Needed: a cross wall between the air chambers of a fume extractor and its rear electrical bay, 300 a year. Datum: floor top, machine centreline, the wall's chamber face.
- Deck underside at z 352.9; side panels at y ±368.8. The floor's side rims (1.9 thick, to z 26) and the deck's skirts (1.21 thick, from z 284 up) line those panels.
- On the chamber side a horizontal bulkhead is riveted at z 96.6, y ±45, ±135, ±225, ±315. Above it, up to 12 kPa of vacuum, about 2.2 kN. Three stiffeners will be welded to the bay side.
- Deck rivets at the same y, 12 behind the wall; M5 floor screws at y ±90, ±270, also 12 behind.
- Cable glands: M20 at y ±338, z 320; M12 at y 338, z 35.
- Electrical panel on eight M5 posts: y -210 and 322 at z 134 and 254; y -24 and 136 at z 295; y 136, z 139; y 23, z 179.

Air must not reach the electrics, so the wall meets floor, deck and both sides on flanges that can be bedded in sealant. All four turn toward the bay. The chamber face stays flat for the bulkhead.

I use 1.21 mm DC01, laser cut and bent. Top and bottom flanges are 24 mm deep, which centres the fasteners 12 mm behind the wall. The side flanges are 16 mm and run only between the floor's rims and the deck's skirts, with relief slots at their ends. Beside the rims and skirts the wall narrows to leave 0.25 mm. These gaps and the relief slots lie outside the flanges, so bedding alone leaves them open: once the wall is in, a bead of sealant 8 mm wide and 4 mm thick must shut them, along both side edges of the chamber face.

The bottom flange has 6.4 mm holes for pressed-in M5 nuts. Gland holes are 20.2 and 12.2 mm, and eight 7.1 mm holes take pressed-in posts for the panel. The sheet cannot hold 2.2 kN by itself; the three welded stiffeners do that, and powder coat follows the welding.

The model, in CadQuery:

```python
"""Bay wall. x runs along the brief's y, and y along its z, from the same datum; z runs from the chamber face toward the bay."""

import math

import cadquery as cq

SHEET = 1.21  # 18 gauge
HEAVY = 1.9  # 14 gauge, the floor
BEND = 2 * SHEET
FLOOR_R = 3  # the floor is of S355, which wants a wider bend
RELIEF = 2
SEAM = 0.25  # gap beside the floor's rims and the deck's skirts
FLANGE = 24
NARROW = 16  # side flanges, which are bedded in sealant and take no rivets
RIVET_HOLE = 4.1
CLINCH_HOLE = {3: 4.2, 4: 5.4, 5: 6.4}
SIDE_PLAY = 0.2
BASE_W = 740
BASE_Z, DECK_Z = 128, 484
SIDE_Y = BASE_W / 2
IN_Y = SIDE_Y - SHEET
FLOOR_TOP, DECK_UNDER = BASE_Z + HEAVY, DECK_Z - SHEET
DECK_SKIRT = 70
FLOOR_RIM = 28
POST_Z = (BASE_Z + FLOOR_RIM + 2, DECK_Z - DECK_SKIRT - 2)  # upright flanges, between floor rim and deck skirt
BULKHEAD_RIVET_Z = 226.5
CROSS_RIVET_Y = (-270, -90, 90, 270)
TIGHT_RIVET_Y = range(-315, 316, 90)  # in the seams that hold the vacuum
LEAD_D, LINK_CABLE_D = 9.5, 5  # the blower module's two leads, and the console's cable
LEAD_GLAND, LINK_GLAND = (20, 24, 28, LEAD_D), (12, 15, 20, LINK_CABLE_D)  # thread, flats, height and cable
WALL_GLAND_Y, LEAD_GLAND_Z, LINK_GLAND_Z = 338, 450, 165
PANEL_YZ = (56, 324)
PANEL_END_POSTS, PANEL_POST = (532, 120, 2, 2), (7.1, 5, 25)
PANEL_MIDDLE_POSTS = ((-80, -101), (80, -101), (-80, 55), (33, 15))  # round the breakers, beside the wall's stiffeners and clear of the wires
SIGNS = (-1, 1)


def plate(width, low, high):
    """A flat piece of the wall, between two heights."""
    return cq.Workplane("XY").center(0, (low + high) / 2).rect(width, high - low).extrude(SHEET)


def fold(x, y, out, width, depth):
    """A bend toward +z that starts at (x, y) and heads out, with a flat leg up to depth."""
    out = cq.Vector(*out)
    section = cq.Plane(origin=(x, y, 0), xDir=out, normal=out.cross(cq.Vector(0, 0, 1)))
    inner = BEND - SHEET
    c = math.sqrt(0.5)
    return (
        cq.Workplane(section)
        .moveTo(0, 0)
        .threePointArc((BEND * c, BEND - BEND * c), (BEND, BEND))
        .lineTo(BEND, depth)
        .lineTo(inner, depth)
        .lineTo(inner, BEND)
        .threePointArc((inner * c, BEND - inner * c), (0, SHEET))
        .close()
        .extrude(width / 2, both=True)
    )


height, width = DECK_UNDER - FLOOR_TOP, 2 * (IN_Y - HEAVY - SEAM)
low, high = (z - FLOOR_TOP for z in POST_Z)
middle = (low + high) / 2
side = IN_Y - BEND

wall = plate(width, BEND, height - BEND).union(
    plate(2 * (IN_Y - SHEET - SEAM), high, height - BEND)
)

# The flanges by which a cross wall meets both side panels.
notches = (
    cq.Workplane("XY")
    .pushPoints([(s * (side + 1.5 * SHEET), middle) for s in SIGNS])
    .rect(3 * SHEET, high - low)
    .extrude(SHEET)
)
reliefs = (
    cq.Workplane("XY")
    .pushPoints([(s * (side + SHEET), y) for s in SIGNS for y in (low - RELIEF / 2, high + RELIEF / 2)])
    .slot2D(3 * SHEET + RELIEF, RELIEF)
    .extrude(SHEET)
)
wall = wall.cut(notches).cut(reliefs)
for s in SIGNS:
    wall = wall.union(fold(s * side, middle, (s, 0, 0), high - low, NARROW))

# Bottom and top flanges
wall = wall.union(fold(0, BEND, (0, -1, 0), width - 2 * FLOOR_R, FLANGE))
wall = wall.union(fold(0, height - BEND, (0, 1, 0), 2 * (IN_Y - BEND - SEAM), FLANGE))

# Rivets and screws
wall = (
    wall.copyWorkplane(cq.Workplane("XY"))
    .pushPoints([(x, BULKHEAD_RIVET_Z - FLOOR_TOP) for x in TIGHT_RIVET_Y])
    .circle(RIVET_HOLE / 2)
    .cutBlind(SHEET)
)
wall = (
    wall.copyWorkplane(cq.Workplane("XZ", origin=(0, height, 0)))
    .pushPoints([(x, FLANGE / 2) for x in TIGHT_RIVET_Y])
    .circle(RIVET_HOLE / 2)
    .cutBlind(SHEET)
)
wall = (
    wall.copyWorkplane(cq.Workplane("XZ"))
    .pushPoints([(x, FLANGE / 2) for x in CROSS_RIVET_Y])
    .circle(CLINCH_HOLE[5] / 2)
    .cutBlind(-SHEET)
)

# Cable glands
wall = (
    wall.copyWorkplane(cq.Workplane("XY"))
    .pushPoints([(WALL_GLAND_Y, LINK_GLAND_Z - FLOOR_TOP)])
    .circle((LINK_GLAND[0] + SIDE_PLAY) / 2)
    .cutBlind(SHEET)
)
wall = (
    wall.copyWorkplane(cq.Workplane("XY"))
    .pushPoints([(s * WALL_GLAND_Y, LEAD_GLAND_Z - FLOOR_TOP) for s in SIGNS])  # mains, signals
    .circle((LEAD_GLAND[0] + SIDE_PLAY) / 2)
    .cutBlind(SHEET)
)

# Standoffs of the panel
panel_x, panel_y = PANEL_YZ[0], PANEL_YZ[1] - FLOOR_TOP
wall = (
    wall.copyWorkplane(cq.Workplane("XY", origin=(panel_x, panel_y, 0)))
    .rarray(*PANEL_END_POSTS)
    .circle(PANEL_POST[0] / 2)
    .cutBlind(SHEET)
)
wall = (
    wall.copyWorkplane(cq.Workplane("XY", origin=(panel_x, panel_y, 0)))
    .pushPoints([(-x, -y) for x, y in PANEL_MIDDLE_POSTS])
    .circle(PANEL_POST[0] / 2)
    .cutBlind(SHEET)
)

result = wall
```
